- Outer side wall of a pallet robot's leg, joined to its steel frame between floor heights 25 and 166 mm. 2,000 a year.
- Datum: x forward from the drive wheel's axis, z from the floor. The leg's straight side runs from x −565 to 615.
- Rocker pivot pin, 25 mm, at x −290, z 135; it brings 3 kN. Its keeper takes two M5 screws, 12 to each side and 20 below.
- Wheel at z 75: six screws on a 44 circle, heads 13, reached through the wall.
- Cross beam, 35 × 45, passes at x 400 to 435, z 121 to 166.
- Cover screws M5: x −346 and 432 at z 80; x −105 and 130 at z 54; x −378 and 460 at z 60 and 130.
- Keep clear: lamps above z 145 beyond x −435 and 486; scanner views, z 66 to 88, beyond x −525 and 595; stop switch nut, 29 across, at x −473, z 98; a cable at x 300, z 136.

The wall must carry a pivot and still leave room for lamps, scanners and a switch, so it is a flat plate with a stepped outline. It is laser cut from 10 mm S355, which welds well and gives the M5 screws full threads.

- At the pin, 3,000 N on 25 × 9 mm of bore is 13 MPa. The bore is reamed after welding, so that it lines up with the one across the leg.
- The top steps down to z 132 under the lamps and to z 60 under the scanner views. Inner corners have 4 mm radii.
- The stop switch gets a 32 mm slot, open at the end, so its nut and cable have room.
- A 60 mm hole passes the wheel's screws: 44 + 13 = 57 over their heads.
- The beam lies in a notch that is open at the top, and a 10 mm hole takes the cable.

CAD program (CadQuery, mm):

```python
"""Leg wall. It backs both corner housings and the stop switch, and steps down under the lights and scanners.

The origin lies on the floor, 30 in front of the drive wheel's axis, so each x here is 30 less than in the brief; y = 0 is the middle of the plate.
"""

import cadquery as cq

DECK_Z = 170
DECK_T = 4
HALF_W = 460
SLOT_END = 370
WING_EDGE_Z = 126
LIGHT_Z = (147, 159)
LIGHT_FRONT_X = 456
LIGHT_REAR_X = -465
SCAN_Z = (66, 88)
SCAN_FRONT_X = 565
SCAN_REAR_X = -555
STOP_AT = (-503, HALF_W, 98)
BUMPER_H = 20
FRAME_Z = DECK_Z - DECK_T
CLEARANCE = 25
WALL_T = 10
WALL_X = (-595, 585)
BEAM_Z, REAR_BEAM_X = 121, (SLOT_END, SLOT_END + 35)
LEAD_HOLE = 10
WING_LEAD_X = 270
WING_LEAD_Z = WING_EDGE_Z + BUMPER_H / 2
AXLE_X = -30
WHEEL_D = 150
AXLE_Z = WHEEL_D / 2
WHEEL_PCD = 44
ROCKER_X = -320
ROCKER_Z = 135
ROCKER_PIN = 25
LEAD_IN = 0.5

PANEL_SCREWS = [(-376, 80), (-135, 54), (100, 54), (402, 80)]
CORNER_SCREW_X = (430, -408)
CORNER_SCREW_Z = (60, 130)
KEEPER_HOLES = [(-12, -20), (12, -20)]


def moved(points, by):
    return [(x + by[0], y + by[1]) for x, y in points]


(tail, head), steps = WALL_X, (SCAN_REAR_X + 10, LIGHT_REAR_X + 11, LIGHT_FRONT_X - 11, SCAN_FRONT_X - 10)
under_light, under_scan = LIGHT_Z[0] - 15, SCAN_Z[0] - 6

wall = (
    cq.Workplane("XZ")
    .polyline([
        (tail, CLEARANCE), (head, CLEARANCE), (head, under_scan), (steps[3], under_scan), (steps[3], under_light),
        (steps[2], under_light), (steps[2], FRAME_Z), (steps[1], FRAME_Z), (steps[1], under_light), (steps[0], under_light),
        (steps[0], under_scan), (tail, under_scan),
    ])
    .close()
    .extrude(WALL_T / 2, both=True)
    .edges("|Y")
    .filter(lambda e: CLEARANCE + 1 < e.Center().z < FRAME_Z - 1)
    .fillet(4)
)

# Stop switch slot and rear beam notch
wall = (
    wall
    .pushPoints([((steps[0] + STOP_AT[0]) / 2, STOP_AT[2])])
    .slot2D(STOP_AT[0] - steps[0] + 32, 32)
    .cutThruAll()
    .pushPoints([(sum(REAR_BEAM_X) / 2, (BEAM_Z + FRAME_Z) / 2)])
    .rect(REAR_BEAM_X[1] - REAR_BEAM_X[0], FRAME_Z - BEAM_Z)
    .cutThruAll()
)

# Reamed through hole with a lead-in at each end
wall = (
    wall
    .pushPoints([(ROCKER_X, ROCKER_Z)])
    .circle(ROCKER_PIN / 2)
    .cutThruAll()
    .edges("%CIRCLE")
    .filter(lambda e: abs(e.radius() - ROCKER_PIN / 2) < 0.01)
    .chamfer(LEAD_IN)
)

screws = (
    PANEL_SCREWS
    + moved(KEEPER_HOLES, (ROCKER_X, ROCKER_Z))
    + [(x, z) for x in CORNER_SCREW_X for z in CORNER_SCREW_Z]
)
result = (
    wall
    .pushPoints([(AXLE_X, AXLE_Z)])
    .circle((WHEEL_PCD + 16) / 2)  # the wheel's screws come out here, and the wheel drops through its well
    .cutThruAll()
    .pushPoints([(WING_LEAD_X, WING_LEAD_Z)])
    .circle(LEAD_HOLE / 2)
    .cutThruAll()
    .pushPoints(screws)
    .circle(5 / 2)
    .cutThruAll()
)
```
